A power lead enters a motor's plastic cap through its front wall. The cap is lowered over the lead from above, so the wall's opening is a slot, open at the bottom. This part seals it.

- Lead: 7.5 mm thick, running parallel to the housing.
- Slot: round above the lead with a radius of 5.1 mm about its axis; below the axis its sides spread slightly, to 5.3 at the foot. The wall is 3.8 thick at the foot and 1.8 at the top of the slot.
- Below: a flat rubber gasket, 5.1 under the lead's axis.
- Inside: a room 17 wide between the front wall and a second wall, 1.9 long at the foot and 1.5 at the top of the slot.
- The lead bends as soon as it is outside, and the part must not be pulled out.
- IP54, warm, some oil. 30,000 a year.

The slot decides the shape: a D, round over the lead and flat where it sits on the gasket. A round grommet would leave two open corners at the foot.

The D is 0.2 mm larger than the slot all round its curve and sides, so lowering the cap presses the rubber onto lead and gasket together. The 7.2 mm bore is already 0.3 tight on the jacket. The sides spread toward the foot by 2 degrees, which lets the cap slide down over them.

Inside, a flange of 14 x 10.2 mm, 1.5 thick, lies between the two walls with at most 0.2 mm of play each way and keeps the bush from being pulled out. Outside, a nose 2.5 mm long softens the lead's bend at the wall. NBR stands the oil, and the piece is pressed in a shut mould parted at the flange.

CAD program (CadQuery, mm):

```python
"""Power bush. Its z runs along the lead into the cap, from the inner face of the cap's front wall. The cap presses it onto the lead and the gasket."""

import math
import cadquery as cq

DRAFT = 1
CAP_FRONT_WALL = 3.8
POWER_BUSH_R = 5.1
POWER_BUSH_FLANGE = (14, 1.5)
POWER_BUSH_NOSE = (9.6, 2.5)
POWER_BUSH_BORE_D = 7.2
POWER_BUSH_PLAY = 0.2
POWER_BUSH_GRIP = 0.2


def lean(height, angle=DRAFT):
    return height * math.tan(math.radians(angle))


def bush_outline(plane, more=0):
    """The power bush's D: round above the lead, flat on the gasket."""
    r = POWER_BUSH_R + more
    foot = (r + lean(POWER_BUSH_R, 2 * DRAFT), -POWER_BUSH_R)
    return (
        plane.moveTo(r, 0)
        .threePointArc((0, r), (-r, 0))
        .lineTo(-foot[0], foot[1])
        .lineTo(*foot)
        .close()
    )


body = bush_outline(cq.Workplane("XY", origin=(0, 0, POWER_BUSH_PLAY)), POWER_BUSH_GRIP).extrude(
    -(CAP_FRONT_WALL + POWER_BUSH_PLAY)
)

flange = (
    cq.Workplane("XY", origin=(0, 0, POWER_BUSH_PLAY))
    .rect(POWER_BUSH_FLANGE[0], 2 * POWER_BUSH_R)
    .extrude(POWER_BUSH_FLANGE[1])
    .edges("|Z")
    .fillet(0.5)
)

nose = (
    cq.Workplane("XZ", origin=(0, 0, -CAP_FRONT_WALL))
    .polyline([
        (0, 0),
        (POWER_BUSH_NOSE[0] / 2, 0),
        (POWER_BUSH_NOSE[0] / 2 - 0.2, -POWER_BUSH_NOSE[1]),
        (0, -POWER_BUSH_NOSE[1]),
    ])
    .close()
    .revolve(360, (0, 0, 0), (0, 1, 0))
)

result = (
    body.union(flange)
    .union(nose)
    .faces(">Z")
    .workplane(origin=(0, 0, 0))
    .hole(POWER_BUSH_BORE_D)
)
```
